Please design the piece that joins a robot's first shoulder drive to the arm's first link, 120 a year. It carries 107 N m at peak and about 60 N m of tilt. Heights are from the drive's output face, positive toward the link.

Output ring: 46 mm outside, 3 mm proud of the fixed ring. Eight M5 threads, 9.5 mm deep, on a 37 mm circle at 22.5° and every 45°. A 3 mm dowel at 180° on the same circle stands 6 mm out.

End stop: a hardened 5 mm pin in the fixed ring, 31 mm off the axis at 15°, its tip at +2 mm. It must stop the joint 171.5° each way.

Link: a 74 mm socket with its floor at +10 mm. Eight radial M4 screws come in at +5.5 mm, at 10°, 45° and on every 45°.

Cables pass the centre in a 12 mm rubber grommet with an 18 x 1 mm flange, which lies on the output face.

Four interfaces share 12 mm of height, so the order of depths matters. The flange is turned from 6061, 74 mm outside, then drilled and milled.

A skirt reaches 2 mm over the output ring and centres the flange; the dowel only sets its angle. The M5 heads are sunk 5.5 mm and grip 4.5 mm, so 12 mm screws enter the ring by 7.5 mm.

The stop pin runs in a groove 5.5 mm wide and 4.5 mm deep, which clears its tip by 0.5 mm. A 4.2 mm land is left between the groove's ends. At peak torque the pin presses there with 107 / 0.031 = 3.45 kN on 5 x 4 mm, or 173 MPa, below the alloy's yield.

The radial M4 threads are 9.2 mm deep and pass 1 mm above the groove's floor. One stands out of step, so the link fits only one way.

The grommet's flange lies in a recess 0.9 mm deep and is squeezed by 0.1 mm.

CAD program (build123d, mm):

```python
"""Output flange 20. Its z runs toward the link, and the drive's output face lies at z = 53.8."""

import math
from dataclasses import dataclass
from build123d import *

TRAVEL = (170, 120, 170, 120, 170, 120, 175)  # each way from the stretched arm
OVERRUN = 1.5  # degrees from the end of the travel to the stop
CLEAR = {2.5: 2.9, 3: 3.4, 4: 4.5, 5: 5.5, 6: 6.6, 8: 9, 10: 11}
SINK = {2.5: 5, 3: 6, 4: 7.5, 5: 9, 6: 11}
PITCH = {2: 0.4, 2.5: 0.45, 3: 0.5, 4: 0.7, 5: 0.8, 6: 1, 8: 1.25}
TAP_DRILL = {2.5: 2.05, 3: 2.5, 4: 3.3, 5: 4.2, 6: 5, 8: 6.8}
LEAD_IN = 0.4  # chamfer on pilots and seats
FIT = 0.03  # play of a pilot, off the shaft
DOWEL_PLAY = 0.04
SPLINE_SEAT = 8  # the rigid ring lies on the retainer here
FLOOR, FLOOR_LIP, SPRING_H = 8, 1.6, 1.4
OUT_PROUD, OUT_PILOT = 3, 2  # the output ring stands out of the fixed ring, and enters the driven piece
ROW_LAND = 1.2  # under the output bearing's row, which lies low so that the output's screw holes stay clear of its raceway
CUP_SEAL_AT = 4
BRAKE_H = 12
MOTOR_DISC_T = 3
OUTPUT_DISC_T = 1.5
DISC_GAP = 0.5
READ_GAP = 0.4
CHIP_H = 0.9
READER_T = 1
ENCODER_BEARING = (20, 27, 4)
CARRIER_LIP = 0.6
NOSE_END = DISC_GAP + MOTOR_DISC_T  # this and the next four are depths behind the brake
TRACK_FACE = NOSE_END + DISC_GAP + OUTPUT_DISC_T
READER_SEAT = TRACK_FACE + READ_GAP + CHIP_H + READER_T
BEARING_FRONT = READER_SEAT + 0.1
CARRIER_BACK = BEARING_FRONT + ENCODER_BEARING[2] + CARRIER_LIP
SPACER_H = 4
BOARD_T = 1.6
GRIP_D = 12
GRIP_FLANGE = 18
GRIP_T = 1
STOP_H = 5
GROOVE_DEPTH = 4.5
POCKET_AHEAD = 3
OUT_ANGLES = [22.5 + 45 * k for k in range(8)]
DOWEL_ANGLE = 180
FLANGE_T = 10
SOCKET_WALL = 4
RADIAL_AT = 5.5
BAND_STRETCH = 0.022


@dataclass(frozen=True)
class Drive:
    size: int  # of the strain wave gear
    d: int  # stator, rigid ring and output bearing
    stack: int
    winding: float
    gap_d: int
    rotor_bore: int
    rim: float
    shaft: int
    bearing: tuple  # name, outside, width
    tube: int
    spline_w: float
    spline_pcd: int
    spline_n: int
    pitch_d: float
    cup: float
    boss: int
    boss_pcd: int
    boss_n: int
    boss_m: int
    cup_seal: int  # its outside
    ring_w: int
    row: tuple  # of crossed rollers: diameter, half the height of its groove, static load in kN, tilting moment while running in N m
    out_d: int
    out_pcd: int
    out_m: int
    out_thread: float  # its depth in the output ring
    flange_screw: tuple  # length, and grip in a flange
    dowel: int
    stop_pin: tuple  # diameter and length
    long_screw: int
    head_seat: int
    mount_angles: tuple  # one hole is out of step, so the cartridge goes in one way only
    radial_m: int
    radial_n: int
    motor_nm: float
    brake_nm: float
    rated: float
    peak: int
    speed: int

    housing_d = property(lambda s: s.d + 4)
    mount_pcd = property(lambda s: s.d + 10)
    flange_d = property(lambda s: s.d + 16)
    stack_top = property(lambda s: -s.winding - 1.5)
    stack_end = property(lambda s: s.stack_top - s.stack)
    floor_in = property(lambda s: s.stack_end - s.winding - 1.5)
    floor_out = property(lambda s: s.floor_in - FLOOR)
    rear_bearing = property(lambda s: s.floor_out + FLOOR_LIP + SPRING_H)
    brake_end = property(lambda s: s.floor_out - BRAKE_H)
    board_z = property(lambda s: s.brake_end - CARRIER_BACK - SPACER_H)
    board_back = property(lambda s: s.board_z - BOARD_T)
    nose = property(lambda s: s.shaft - 1)  # both ends of the rotor shaft
    spline_top = property(lambda s: SPLINE_SEAT + s.spline_w)
    boss_z = property(lambda s: s.spline_top + s.cup)
    cup_seal_z = property(lambda s: s.spline_top + CUP_SEAL_AT)
    ring_z = property(lambda s: s.boss_z + 1)
    row_z = property(lambda s: s.ring_z + ROW_LAND + s.row[1])
    ring_top = property(lambda s: s.ring_z + s.ring_w)
    out_z = property(lambda s: s.ring_top + OUT_PROUD)
    coil_r = property(lambda s: s.gap_d / 2 + 1.3)
    set_z = property(lambda s: s.ring_z - 2)
    stop_r = property(lambda s: (s.d - s.stop_pin[0]) / 2 - 1.5)
    stop_angle = property(lambda s: 180 / s.spline_n)
    stop_seat = property(lambda s: s.stop_pin[1] - STOP_H)
    roll_groove = property(lambda s: s.stop_pin[0] + 0.5)
    bearing_sizes = property(lambda s: (s.shaft, *s.bearing[1:]))
    socket_r = property(lambda s: s.housing_d / 2 + SOCKET_WALL)
    band_bore_r = property(lambda s: s.socket_r * (1 - BAND_STRETCH))


SIZE_20 = Drive(size=20, d=70, stack=10, winding=5, gap_d=51, rotor_bore=40, rim=2, shaft=20, bearing=("6804", 32, 7), tube=16,
                spline_w=7.5, spline_pcd=62, spline_n=12, pitch_d=50.8, cup=21.3, boss=34, boss_pcd=25, boss_n=8, boss_m=5, cup_seal=35,
                ring_w=13, row=(50, 2.8, 9, 91), out_d=46, out_pcd=37, out_m=5, out_thread=9.5, flange_screw=(12, 4.5), dowel=3, stop_pin=(5, 12), long_screw=45, head_seat=47,
                mount_angles=(15, 67.5, 112.5, 157.5, 202.5, 247.5, 292.5, 337.5), radial_m=4, radial_n=8, motor_nm=0.75, brake_nm=0.8, rated=52, peak=107, speed=120)


def polar(r, angle, z=0):
    return (r * math.cos(math.radians(angle)), r * math.sin(math.radians(angle)), z)


def spread(n, first=0):
    return [first + 360 * k / n for k in range(n)]


def broken(corners):
    """An outline (r, z) in which a corner (r, z, c) is chamfered by c."""
    out = []
    for k, (r, z, *c) in enumerate(corners):
        for other in (corners[k - 1], corners[(k + 1) % len(corners)]) if c else ():
            run = math.dist(other[:2], (r, z))
            out.append((r + (other[0] - r) * c[0] / run, z + (other[1] - z) * c[0] / run))
        out += [] if c else [(r, z)]
    return out


def half_section(corners, at=Plane.XY):
    """The sketch that is revolved about the z of that plane."""
    return at * Face(Wire.make_polygon([(r, 0, z) for r, z in broken(corners)]))


@dataclass(frozen=True)
class Holes:
    """Holes that start in a plane and run against its z. kind: drill, flat (a counterbore), ream, tap, or sunk (drilled and countersunk)."""
    at: Plane
    spots: list
    d: float
    depth: float
    kind: str = "drill"
    through: bool = True
    head: float = 0

    @property
    def drilled(self):
        """A blind hole is drilled deeper than it is tapped or reamed."""
        return self.depth + (0 if self.through else 3 * PITCH[self.d] if self.kind == "tap" else 0.6 if self.kind == "ream" else 0)

    @property
    def core(self):
        return TAP_DRILL[self.d] if self.kind == "tap" else round(self.d - 0.2, 1) if self.kind == "ream" else self.d

    def section(self):
        r, top = self.d / 2, [(0, 0), (self.d / 2, 0)]
        if self.kind == "sunk":
            top = [(0, 0.5), (self.head / 2 + 0.5, 0.5), (r, r - self.head / 2)]
        step = [(self.core / 2, -self.depth), (self.core / 2, -self.drilled)] if self.drilled > self.depth else []
        return [*top, (r, -self.depth), *step, (0, -self.drilled)]

    def threads(self):
        ends = lambda x, y, z: [round(v, 3) for v in self.at.from_local_coords((x, y, z))]
        return [{"male": False, "d": self.d, "pitch": PITCH[self.d], "from": ends(x, y, 0), "to": ends(x, y, -self.depth)} for x, y in self.spots if self.kind == "tap"]


def cutters(holes):
    """What these holes take away."""
    return [h.at.location * Pos(x, y) * Solid.revolve(half_section(h.section()), 360, Axis.Z) for h in holes for x, y in h.spots]


def circle(pcd, angles):
    return [polar(pcd / 2, a)[:2] for a in angles]


def upward(z):
    return Plane.XY.offset(z)


def radial(r, angle, z, at=Plane.XY):
    """The plane that touches a cylinder about the z of at."""
    return Plane(at.location * Plane(polar(r, angle, z), x_dir=(0, 0, 1), z_dir=polar(1, angle)).location)


def groove_arc(s, travel, width):
    """The middle line of the groove in which the stop pin runs: radius, first angle, last angle. It stays clear of the pilot. A wide groove ends short of its pockets."""
    r, play = max(s.stop_r, (s.out_d + width) / 2 + 1.5), (s.roll_groove - s.stop_pin[0]) / 2
    end = travel + OVERRUN - math.degrees((play + POCKET_AHEAD * (width > s.roll_groove)) / s.stop_r)
    return r, s.stop_angle - end, s.stop_angle + end


def stop_groove(s, travel, width, at):
    r, first, last = groove_arc(s, travel, width)
    with BuildSketch(at) as groove:
        with BuildLine(mode=Mode.PRIVATE) as arc:
            CenterArc((0, 0), r, first, last - first)
        SlotArc(arc.wire(), width)
    return groove.sketch


def flange_outline(s, d, t):
    """A piece on the output ring: its pilot and its outside."""
    c, low = LEAD_IN, s.out_z - OUT_PILOT
    return [(s.out_d / 2, s.out_z), (s.out_d / 2, low, c), (d / 2 - FIT / 2, low, c), (d / 2 - FIT / 2, s.out_z + t, c)]


def output_holes(s, at, t):
    """The eight screws and the dowel of an output face; at lies t above that face. The pilot centres the piece, so the dowel only clocks it."""
    spots = circle(s.out_pcd, OUT_ANGLES)
    return [Holes(at, spots, CLEAR[s.out_m], t), Holes(at, circle(s.out_pcd, [DOWEL_ANGLE]), s.dowel + DOWEL_PLAY, t, "ream")]


GRIP_SEAT = (GRIP_FLANGE / 2 + 0.1, GRIP_T - 0.1)  # radius and depth of the recess in which a grommet's flange is squeezed on the output ring


def output_flange_outline(s):
    (r, deep), bore = GRIP_SEAT, GRIP_D / 2
    return flange_outline(s, s.housing_d, FLANGE_T) + [(bore, s.out_z + FLANGE_T, LEAD_IN), (bore, s.out_z + deep, LEAD_IN), (r, s.out_z + deep), (r, s.out_z)]


def output_flange_holes(s):
    top = upward(s.out_z + FLANGE_T)
    return [*output_holes(s, top, FLANGE_T), Holes(top, circle(s.out_pcd, OUT_ANGLES), SINK[s.out_m], FLANGE_T - s.flange_screw[1], "flat", False)]


def radial_angles(s):
    """One is out of step, so the link goes on one way only."""
    return [10, *spread(s.radial_n)[1:]]


def output_flange_radials(s):
    return [Holes(radial(s.housing_d / 2, a, s.out_z + RADIAL_AT), [(0, 0)], s.radial_m, 2 * s.radial_m + 1.2, "tap", False) for a in radial_angles(s)]


UP = (0, 0, 1)


def heading(frame, v=UP):
    return [round(c, 6) for c in ((frame * Pos(*v)).position - frame.position).normalized()]


def step(names, frame, way=UP, travel=30):
    return {"put": names, "from": heading(frame, way), "travel": travel}


s = SIZE_20

with BuildPart() as flange:
    revolve(half_section(output_flange_outline(s)), Axis.Z)
    extrude(stop_groove(s, TRAVEL[0], s.roll_groove, upward(s.out_z - OUT_PILOT)), GROOVE_DEPTH, dir=(0, 0, 1), mode=Mode.SUBTRACT)
    add(cutters(output_flange_holes(s)), mode=Mode.SUBTRACT)
    add(cutters(output_flange_radials(s)), mode=Mode.SUBTRACT)

result = flange.part
```
